The front bearing of a servo motor must not shift along its seat. This part holds its outer ring from behind.

Take the rear face of that ring as zero, rearward positive. The ring is 47 mm outside, and its seal begins at about 41. The bracket round it ends 0.15 mm ahead of zero. Four M4 screws come through the bracket from the front, on a 72 mm circle at 90°; their tips reach 4.65 mm. Nobody can reach behind the part once it is in place.

The shaft turns inside with a 28 mm shoulder. The winding starts at 8.85 mm, and the frame's bore is 101 mm. A push of 80 N along the shaft may come rearward. It is dry inside, and 5,000 a year are needed.

A flat ring does the job, so it is pierced and blanked from S355 in a compound die, then drilled and tapped in a jig, tumbled and zinc plated.

Since no nut can be held behind it, the plate carries the threads itself. At 3.42 mm it gives each M4 nearly five turns, far more than a push of 80 N needs, and the screw tips stand out 1.2 mm, still 4.2 mm short of the winding.

The bore is 41 mm: the plate bears on the outer ring over nearly 3 mm all round, keeps off the seal and clears the turning shoulder. The outside of 86 mm leaves 5 mm of metal beyond the tapped holes and passes the frame's bore.

The plate stays flat, without a step. The ring stands 0.15 mm proud of the bracket, so the screws always pull the plate onto the bearing first.

The part in FreeCAD (millimetres):

```python
"""Clamp plate."""

from math import cos, radians, sin

import FreeCAD as App
import Part
from FreeCAD import Vector

CLAMP_PCD = 72
CLAMP_D = 86
CLAMP_BORE = 41
CLAMP_T = 3.42


def polar(r, angle):
    return r * cos(radians(angle)), r * sin(radians(angle))


def circle_of(d, count, first=45):
    return [polar(d / 2, first + 360 * k / count) for k in range(count)]


CLAMP_SCREWS = circle_of(CLAMP_PCD, 4)

plate = Part.makeCylinder(CLAMP_D / 2, CLAMP_T)
holes = [Part.makeCylinder(CLAMP_BORE / 2, CLAMP_T + 2, Vector(0, 0, -1))]
for x, y in CLAMP_SCREWS:
    holes.append(Part.makeCylinder(4 / 2, CLAMP_T + 2, Vector(x, y, -1)))

result = plate.cut(holes)
Part.show(result)
```
